- The upright pin of a robot's swivel caster. The same pin serves the rigid front caster and the sprung rear one.
- Datum: the top face of the fork's upper bearing; z up.
- Fork: two 8 × 16 × 5 bearings, z = −12 to −7 and −5 to 0. The load turns with the fork, so the inner rings must sit tight. They must not slip off downward.
- Chassis: two bushes of 10 mm bore and 8 length. The upper one ends at z = 59, where the tower ends; the lower one begins at z = 2.5 in front and 18.5 at the rear.
- In front, the tower rests on the pin at z = 2.5. At the rear, a spring of 10.6 mm inside diameter presses there with 16 to 25 N, and the pin slides up 5 mm.
- Lifted, the caster may drop 0.5 mm.
- A cover lies at z = 71.
- Load: a 36 N push at z = −30, and 25 N upright, 10 mm off the axis.
- 6,000 a year.

The bushes ask for a smooth 10 mm pin, so I start from drawn stainless 303 bar, leave its skin as the sliding surface and turn only the ends.

Below the datum the bar steps down to 8.005 mm. That is a light press in the bearings, and the step is the shoulder they sit against. A clip in a 6 mm groove keeps them on, with 0.2 mm of play.

Two clips in 8 mm grooves do the rest. The lower one has its top at z = 2.5 and carries the tower or the spring. The upper one starts at 59.5, which gives the 0.5 mm drop. The pin ends at 62, so even raised by 5 it clears the cover.

The weakest section is the lower 8 mm groove. There (36 × 32 + 25 × 10) N mm over 50 mm³ gives 28 MPa, far below the steel's yield.

The model, in FreeCAD:

```python
"""Caster stem. z = 0 is the shoulder on the fork's upper bearing."""

import FreeCAD as App
import Part
from FreeCAD import Vector

PLAY = 0.2
FORK_LOW = 32
FORK_TOP = 44
SWIVEL_BORE = 8
JOURNAL_D = SWIVEL_BORE + 0.005  # k5: the load turns with the fork, so the inner rings sit tight
STEM_D = 10
STEM_LAND = 1.5
FORK_CLIP, STEM_CLIP, GROOVE_PLAY = (6, 12, 0.7), (8, 16, 1), 0.05  # E-clips DIN 6799 6 and 8
SOCKET_TOP = 103
FORK_GROOVE = FORK_LOW - PLAY - FORK_CLIP[2] - GROOVE_PLAY - FORK_TOP
STEM_END_PLAY = 0.5  # between the tower's top and the upper clip; a caster that hangs drops so far
STEM_GROOVES = (STEM_LAND, SOCKET_TOP + STEM_END_PLAY - FORK_TOP)
STEM_ENDS = (FORK_GROOVE - STEM_LAND, STEM_GROOVES[1] + STEM_CLIP[2] + GROOVE_PLAY + STEM_LAND)


def ring(r0, r1, z0, z1):
    outer = Part.makeCylinder(r1, z1 - z0, Vector(0, 0, z0))
    return outer.cut(Part.makeCylinder(r0, z1 - z0, Vector(0, 0, z0)))


SHAFT_CHAMFER = 0.4

stem = Part.makeCylinder(STEM_D / 2, STEM_ENDS[1])
journal = Part.makeCylinder(JOURNAL_D / 2, -STEM_ENDS[0], Vector(0, 0, STEM_ENDS[0]))
stem = stem.fuse(journal).removeSplitter()
ends = [e for e in stem.Edges if min(abs(e.CenterOfMass.z - z) for z in STEM_ENDS) < 1e-4]
stem = stem.makeChamfer(SHAFT_CHAMFER, ends)
for z, (groove, _, t) in ((FORK_GROOVE, FORK_CLIP), *[(z, STEM_CLIP) for z in STEM_GROOVES]):
    stem = stem.cut(ring(groove / 2, STEM_D, z, z + t + GROOVE_PLAY))

result = stem
Part.show(result)
```
